Two lower corners of a driverless carrier carry a side-looking camera in a small housing. The corner's cover is wanted: 400 a year, and one part should serve left and right. Datum: the vehicle's centre on the floor.

- Outer face in plan: (745, 206), (745, 350), (575, 440), (463, 440). Neighbouring covers begin 2 mm beyond both ends.
- Height: a bumper's top is at z 43; a ledge closes the corner from inside, with its top at z 157.
- The camera housing has a tongue 77 mm high, centred at z 100.5. It goes in through the cover between x 569 and 602, then slides 20 mm back along the side.
- Behind the cover the housing has two screw points at x 556, z 69.5 and 131.5, for 3.5 mm screws.
- Expect kicks and scrapes. Renters' fitters replace it on site.

One strip of sheet with two upright bends follows the whole corner. It is 2 mm DC01, laser-cut, bent at 2 mm inside radius and powder-coated. DC01 bends cleanly, and a kick dents it where a moulded cover might crack.

The strip runs from z 44 to 157. That leaves 1 mm over the bumper and ends flush with the ledge, which is welded inside before coating.

The camera's opening is 78 mm high, 0.5 mm more than the housing's tongue at top and bottom. It wraps round the second bend, 8 mm on the side and 36 mm on the slanted face, so that the tongue can go in and slide back. Two 4.5 mm holes beside it take the housing's screws.

Opening and holes are centred on the strip's height. The piece is therefore the same upside down, and turning it over gives the other side of the vehicle. Only the welded ledge then decides whether it becomes a left or a right corner.

The part in build123d (millimetres):

```python
"""Pod skirt. The corner skirt with the window for a camera pod."""

import math
from build123d import *

HALF_L, HALF_W = 745, 440
CUT_X, CUT_Y = 170, 90  # the cut corners
SEAM_X, SEAM_Y, SEAM = 462, 205, 2
LEDGE_Z = 157
SKIN, SKIN_R = 2, 2
SKIRT_Z = 44
POD_X = 566
POD_SCREW_X = 556
POD_SCREW_PITCH = 62
POD_WINDOW_H = 78
POD_Z = (SKIRT_Z + LEDGE_Z) / 2
CLEAR = {3: 3.4, 4: 4.5, 5: 5.5, 6: 6.6, 8: 9, 10: 11}
BASE = (Align.CENTER, Align.CENTER, Align.MIN)
CENTRE = [(0, 0)]


def on(place, spots):
    """Spots of a placed unit, seen from above."""
    return [tuple((place * Pos(x, y)).position)[:2] for x, y in spots]


def beside(path, gap):
    """The path that runs gap to the left of this one, mitred at its corners."""
    points = [Vector(*p) for p in path]
    lefts = [Vector(0, 0, 1).cross(b - a).normalized() for a, b in zip(points, points[1:])]
    moved = [p + (u + v) * (gap / (1 + u.dot(v))) for p, u, v in zip(points, lefts[:1] + lefts, lefts + lefts[-1:])]
    return [(p.X, p.Y) for p in moved]


def corner_path(inset=0):
    """The skin round the +X +Y corner, from seam to seam."""
    return beside([(HALF_L, SEAM_Y + SEAM / 2), (HALF_L, HALF_W - CUT_Y), (HALF_L - CUT_X, HALF_W), (SEAM_X + SEAM / 2, HALF_W)], inset)


def facet(a, b, z=0):
    """The upright face from a to b: x along it, y up, z outward, origin at its middle."""
    a, b = Vector(*a, z), Vector(*b, z)
    return Plane((a + b) / 2, x_dir=b - a, z_dir=(b - a).cross(Vector(0, 0, 1)))


CUT_L = math.hypot(CUT_X, CUT_Y)
CUT_FACE = facet(*corner_path()[1:3])


def boss(d, z0, z1, at=CENTRE, plane=Plane.XY, mode=Mode.ADD):
    with Locations(plane.offset(min(z0, z1))), Locations(*at):
        Cylinder(d / 2, abs(z1 - z0), align=BASE, mode=mode)


def bore(d, z0, z1, at=CENTRE, plane=Plane.XY):
    boss(d, z0, z1, at, plane, Mode.SUBTRACT)


def outline_of(points, plane=Plane.XY, r=0):
    with BuildSketch(plane) as sketch:
        Polygon(*points, align=None)
        if r:
            fillet(sketch.vertices(), r)
    return sketch.sketch


def plate(points, z0, z1, plane=Plane.XY, r=0, mode=Mode.ADD):
    extrude(outline_of(points, plane.offset(z0), r), amount=z1 - z0, dir=plane.z_dir, mode=mode)


def folded(path, t, r, z0, z1, plane=Plane.XY):
    """Sheet of thickness t to the left of the path, bent to the inside radius r at each corner."""
    back = beside(path, t)
    with BuildSketch(plane.offset(z0)) as section:
        Polygon(*path, *back[::-1], align=None)
        for before, here, after, mate in zip(path, path[1:], path[2:], back[1:]):
            left = (Vector(*here) - Vector(*before)).cross(Vector(*after) - Vector(*here)).Z > 0
            for spot, radius in ((here, r + t * left), (mate, r + t * (not left))):
                fillet(section.vertices().sort_by_distance((*spot, 0))[0], radius)
    extrude(section.sketch, amount=z1 - z0, dir=plane.z_dir)


def make_corner_skirt():
    with BuildPart() as part:
        folded(corner_path(), SKIN, SKIN_R, SKIRT_Z, LEDGE_Z)
    return part.part


def corner_strip(along, x, inset):
    """A run of the skin from so far along the cut corner, round onto the side as far as x."""
    return beside([on(Location(CUT_FACE), [(along - CUT_L / 2, 0)])[0], corner_path()[2], (x, HALF_W)], inset)


def corner_window(along, x, z, height):
    plate(corner_strip(along, x, -1) + corner_strip(along, x, 2 * SKIN)[::-1], z - height / 2, z + height / 2, mode=Mode.SUBTRACT)


with BuildPart() as part:
    add(make_corner_skirt())
    corner_window(CUT_L - 36, POD_X + 1, POD_Z, POD_WINDOW_H)
    bore(CLEAR[4], SKIN - HALF_W, -HALF_W, [(POD_SCREW_X, POD_Z + side * POD_SCREW_PITCH / 2) for side in (-1, 1)], Plane.XZ)

result = part.part
```
